Ten a year: the roof of a receiver head on top of a mast. It carries an electronics box beside the mast, and an antenna stem stands on it.

Datum: mast axis and the roof's top surface; x forward, y to port, z up. The mast is 21.3 mm across and ends at z -6. The stem's 13.8 mm spigot passes down into it, and a 2.9 mm screw from astern crosses all three at z -30.

The box's top is at z -8; it spans x 15.8 to 132 and y -4.5 to 85.5. Screws of 2.9 mm enter it from above at x 33, y 18.5 and 62.5. Its forward part, from x 45, is a lid 91.6 mm wide that slides off forward.

The box and what hangs on it weigh about 0.4 kg, centred 85 mm from the mast. Sun, spray and waves.

ASA stands up to sun, and this part lives in it. I print it with its flat top on the bed, so the webs grow upward without support.

The roof is a 4 mm plate, 159 x 129 mm, with the mast at one corner and a 10 mm rim. The two rims next to the mast deepen to 44 mm at the corner, where the bending is greatest: 0.4 kg at 85 mm is 0.33 N m. The socket, 21.7 mm wide and 38 mm deep, turns that into about 9 N on the mast.

One rib, 8 mm deep, bears on the box at its screws. A second, at x 116, stops 0.5 mm above the lid and guides it. The front rim is cut away over 94 mm, so the lid can leave.

CAD program (build123d, mm):

```python
"""Upper bracket."""

from build123d import *

CLEAR = {2: 2.4, 2.2: 2.5, 2.9: 3.4, 3: 3.4, 4: 4.5, 4.2: 4.5, 5: 5.5, 10: 10.2}
SUNK_HEAD = {2.9: 5.5, 4.2: 8.4}  # ISO 7050
MAST_D = 21.3
MAST_BORE = 14
SOCKET_D, SOCKET_ROOF, HEAD_BOSS, HEAD_T, HEAD_RIM, HEAD_DEPTH = MAST_D + 0.4, 6, 15, 4, 10, 44
UPPER = dict(x=144, y=114, knee_x=(92, 18), knee_y=(70, 19))
BOX = (90, 66, 28)
BOX_FRONT = 132
BOX_Y = 40.5
BOX_DROP = 8
BOX_SCREW_X = 33
BOX_SCREW_PITCH = 44
LID_RIB_X = 116
ROOF_GROOVES, RIM_DOTS, WEB_EYE = [(56, 25, 52), (80, 64, 34)], (43, 56), (19, -26)
STEM_PIN = 30  # cross screw through bracket, mast and stem, under the bracket's top
UP = (Align.CENTER, Align.CENTER, Align.MIN)
X, Y, Z = Vector(1, 0, 0), Vector(0, 1, 0), Vector(0, 0, 1)


def outline(corners, plane=Plane.XY):
    """A sketch through corners (u, v), or (u, v, radius) where they are rounded."""
    points = [c[:2] for c in corners]
    if sum(a[0] * b[1] - a[1] * b[0] for a, b in zip(points, points[1:] + points[:1])) < 0:
        points.reverse()
    with BuildSketch(plane) as sketch:
        Polygon(*points, align=None)
        for u, v, radius in (c for c in corners if len(c) == 3):
            fillet(sketch.vertices().sort_by_distance((u, v, 0))[0], radius)
    return sketch.sketch


def block(xs, ys, zs, mode=Mode.ADD):
    with Locations((sum(xs) / 2, sum(ys) / 2, sum(zs) / 2)):
        Box(abs(xs[1] - xs[0]), abs(ys[1] - ys[0]), abs(zs[1] - zs[0]), mode=mode)


def bosses(places, along, d, length, mode=Mode.ADD):
    with Locations(*[Plane(p, z_dir=along) for p in places]):
        Cylinder(d / 2, length, align=UP, mode=mode)


def holes(places, along, d, depth):
    bosses(places, along, d, depth, Mode.SUBTRACT)


BOX_SCREWS = [(BOX_SCREW_X, BOX_Y + s * BOX_SCREW_PITCH / 2) for s in (-1, 1)]


def head_bracket(size):
    """A rimmed plate, top at z = 0, whose two near rims deepen into webs toward the boss at its corner."""
    def plan(inset):
        lo, x, y = inset - HEAD_BOSS, size["x"] - inset, size["y"] - inset
        return outline([(lo, lo, 12 - inset), (x, lo, 5 - inset), (x, y, 5 - inset), (lo, y, 5 - inset)])

    with BuildPart() as part:
        extrude(plan(0), -HEAD_DEPTH)
        chamfer(part.faces().sort_by(Axis.Z)[-1].edges(), 0.8)
        extrude(Pos(0, 0, -HEAD_T) * plan(HEAD_T), -HEAD_DEPTH, mode=Mode.SUBTRACT)
        extrude(Pos(0, 0, -HEAD_T) * outline([(-12, -12, 9), (HEAD_BOSS, -12), (HEAD_BOSS, HEAD_BOSS, 8), (-12, HEAD_BOSS)]), HEAD_T - HEAD_DEPTH)
        for plane, end, (knee, drop) in ((Plane.XZ, size["x"], size["knee_x"]), (Plane.YZ, size["y"], size["knee_y"])):
            sweep_line = [(0, -HEAD_DEPTH), (19, -HEAD_DEPTH, 18), (knee, -drop, 110), (end - 6, -HEAD_RIM), (end + 1, -HEAD_RIM)]
            extrude(outline(sweep_line + [(end + 1, -HEAD_DEPTH - 1), (0, -HEAD_DEPTH - 1)], plane), 200, both=True, mode=Mode.SUBTRACT)
    return part.part


with BuildPart() as part:
    add(head_bracket(UPPER))
    for x, drop in ((BOX_SCREW_X, BOX_DROP), (LID_RIB_X, BOX_DROP - 0.5)):
        block((x - 5, x + 5), (2 - HEAD_BOSS, UPPER["y"] - 2), (-drop, -HEAD_T))  # one rib bears on the box, the other guides its lid
    block((BOX_FRONT, UPPER["x"]), (BOX_Y - BOX[0] / 2 - 2, BOX_Y + BOX[0] / 2 + 2), (-HEAD_DEPTH, 1 - BOX_DROP), Mode.SUBTRACT)  # the lid's way out
    holes([(0, 0, -SOCKET_ROOF)], -Z, SOCKET_D, HEAD_DEPTH)
    holes([(0, 0, 0)], -Z, MAST_BORE + 0.3, SOCKET_ROOF)
    holes([(0, 0, -STEM_PIN)], -X, CLEAR[2.9], HEAD_BOSS)
    with Locations(*BOX_SCREWS):
        CounterSinkHole(CLEAR[2.9] / 2, SUNK_HEAD[2.9] / 2, BOX_DROP, 90)
    holes([(x, -HEAD_BOSS, -5) for x in RIM_DOTS], Y, 2, 2)
    holes([(-HEAD_BOSS, *WEB_EYE)], X, 4, HEAD_T)
    with BuildSketch():
        for x, y, length in ROOF_GROOVES:
            with Locations((x, y)):
                SlotOverall(length, 4)
    extrude(amount=-1, mode=Mode.SUBTRACT)

result = part.part
```
